- Carries torque from the end of a hardened joint shaft into the cheek of a nylon fork. One size serves elbow and wrist: 800 a year.
- Datum: the shaft's axis.
- Shaft end: a hexagon 10 mm across flats, made 0.03 mm under so that the lever slips on, and 4 mm long, with a 7.5 mm bore. Cables bend out of that bore, so it must stay open.
- The fork is in two halves that close on the lever from above and below, on a plane through the axis.
- Worst torque: 20 N m at the elbow, in both directions. There must be no play.
- Room in the cheek: 22 mm behind the axis, 28 mm ahead of it, where a servo's pocket begins, and 10 mm deep including the wall outside.

If the hexagon sat straight in the nylon, 20 N m would press its short faces with about 300 MPa. Steel can take that and nylon can't, so the lever spreads the torque over length.

It reaches 16 mm behind the axis and 27 mm ahead, 12 mm wide and 4 mm thick. Along those flats the peak pressure on the nylon falls to about 30 MPa.

I laser-cut it from C45 and then mill the long flats to size, because the fork's halves pinch them by a few hundredths and a laser edge is too rough for that. The hexagon is drilled 9.8 mm, countersunk and broached. Fitted dry, its 0.03 mm of play on the shaft would let the fork rock by 0.3° each way, so both are degreased and joined with retaining compound, which fills the gap. An 18 mm round hub leaves about 3 mm of steel outside the hexagon's corners. The hole goes right through, so the cables leave freely. Blackening keeps rust off without adding thickness to the fits.

The part in CadQuery (millimetres):

```python
"""Pitch lever."""

import math
import cadquery as cq

HEX_AF = 10
LEVER_X, LEVER_W, LEVER_HUB, LEVER_T = (-16, 27), 12, 18, 4
DRILL, SINK = HEX_AF - 0.2, HEX_AF + 2

# The forks' halves close on its flat sides, which are milled to size.
lever = (
    cq.Workplane("XY")
    .moveTo(sum(LEVER_X) / 2, 0)
    .rect(LEVER_X[1] - LEVER_X[0], LEVER_W)
    .extrude(LEVER_T)
    .edges("|Z")
    .fillet(2)
    .union(cq.Workplane("XY").circle(LEVER_HUB / 2).extrude(LEVER_T))
)

hexagon = (
    cq.Workplane("XY")
    .polygon(6, HEX_AF / math.cos(math.radians(30)))
    .extrude(LEVER_T)
)
sink = cq.Workplane(obj=cq.Solid.makeCone(SINK / 2, DRILL / 2, (SINK - DRILL) / 2))

result = lever.cut(sink).cut(hexagon)
```
